On a cam shaft turning at 48 rpm in grease, end thrust of up to 700 N has to pass from a bevel gear to the inner ring of a ball bearing. Taking the gear's back face as zero, the gear has a 20 mm bore and a 36 mm hub, the shaft steps down from 20 to 17 mm at −0.5 mm, and the bearing's face is at +3 mm; its inner ring is 22.8 mm across and everything outside that stands still. One is needed per machine, 300 a year.

The gear's bore is 20 mm but the bearing sits on 17 mm, so the two faces overlap only in a narrow band. A ring with two diameters gives each its own contact face within the 3 mm available.

Against the gear it is 30 mm across, inside the 36 mm hub, and 2 mm thick. For the last 1 mm it steps down to 22 mm, so it touches only the bearing's inner ring and stays 1 mm clear of the parts that stand still. The pressure there is 700 N / 140 mm² = 5 MPa.

The bore is 17.5 mm, an easy slip over the shaft. Because the shaft's step ends 0.5 mm short of the gear's face, the ring clamps the gear and never the step.

It is turned from C45, and the face toward the gear is ground.

The part in CadQuery (millimetres):

```python
"""Thrust ring, about the z axis. The gear's back face, zero in the brief, is at z = 90 here; the bearing lies toward +z."""

import cadquery as cq

CAP_RIGHT = 106
GEAR_BACK = 90
SMALL = (17, 22.8, 35, 10)
CAP_SPIGOT = 2.5
SHIM = (34.9, 25, 0.5)  # outside, bore, nominal thickness of the DIN 988 shim between the bearing and its end cap
RIGHT_BEARING = CAP_RIGHT - CAP_SPIGOT - SHIM[2] - SMALL[3]
THRUST_RING = [(8.75, GEAR_BACK), (15, GEAR_BACK), (15, RIGHT_BEARING - 1), (11, RIGHT_BEARING - 1), (11, RIGHT_BEARING), (8.75, RIGHT_BEARING)]

result = cq.Workplane("XZ").polyline(THRUST_RING).close().revolve(360, (0, 0), (0, 1))
```
